- The front plate of a small machine column that carries a camera and a glue valve on a forward arm. It ties the column's two sides together and keeps the leads inside.
- Datum: the top of the column's foot, and the front edges of the sides.
- Sides: aluminium plates 20 thick, 116 over their outer faces and 72 deep.
- At 190 above the foot the sides step forward into the arm, with an 8 mm radius in that inner corner.
- A slide sweeps sideways past the column, 16 mm in front of the sides, between 49 and 115 above the foot.
- Load: 75 N of head and tool, about 360 mm in front of the sides. The bed also jerks sideways whenever the table reverses, and the column must not sway.
- 150 a year.

Sway decides this piece. Bending sideways, the two sides alone have 2 x 72 x 20³ / 12 = 96,000 mm⁴. A 12 mm plate across their front, 116 wide, has 12 x 116³ / 12 = 1.56 million in its own plane, sixteen times as much. The weight of the head is small beside that.

It is cut from 6061 plate, like the sides, so the joint doesn't strain with temperature. It stands on the foot and is 178 high, which ends it 4 mm below the radius where the arm begins.

Six M6 screws, three into each side, clamp it. With 12 of the 16 mm used, the passing slide clears it by 4 mm, and a cap head on the surface would be struck. The heads are therefore sunk 6.5 mm, leaving 5.5 mm of plate under them.

The part in FreeCAD (millimetres):

```python
"""Column face, drawn lying flat: y is the height above the floor, with the foot's top at y = 695.
z = 0 is the outer face; the sides' front edges are at z = -12."""

import FreeCAD as App
import Part
from FreeCAD import Vector

DECK = 680
COLUMN_W = 116
COLUMN_FOOT = (190, 150, 15)
COLUMN_SIDE = 20
COLUMN_PLATE = 12
ARM_Z = (885, 1110)
PASS = {3: 3.4, 4: 4.5, 5: 5.5, 6: 6.6, 8: 9, 10: 11, 16: 17.5}
SINK = {3: (6.5, 3.4), 4: (8, 4.4), 5: (10, 5.4), 6: (11, 6.5)}  # counterbores


def sunk(shape, span, m, at):
    """Clearance holes, counterbored for cap screws at the span's start."""
    down = Vector(0, 0, span[1] - span[0])
    d, deep = SINK[m]
    tools = []
    for x, y in at:
        start = Vector(x, y, span[0])
        tools.append(Part.makeCylinder(PASS[m] / 2, down.Length, start, down))
        tools.append(Part.makeCylinder(d / 2, deep, start, down))
    return shape.cut(tools)


SIDE_X = (COLUMN_W - COLUMN_SIDE) / 2
FOOT_TOP = DECK + COLUMN_FOOT[2]
FACE_Z = (FOOT_TOP, ARM_Z[0] - 12)
FACE_SCREWS = (730, 794, 858)

face = Part.makeBox(COLUMN_W, FACE_Z[1] - FACE_Z[0], COLUMN_PLATE,
                    Vector(-COLUMN_W / 2, FACE_Z[0], -COLUMN_PLATE))
face = sunk(face, (0, -COLUMN_PLATE), 6, [(s * SIDE_X, z) for s in (-1, 1) for z in FACE_SCREWS])

result = face.removeSplitter()
Part.show(result)
```
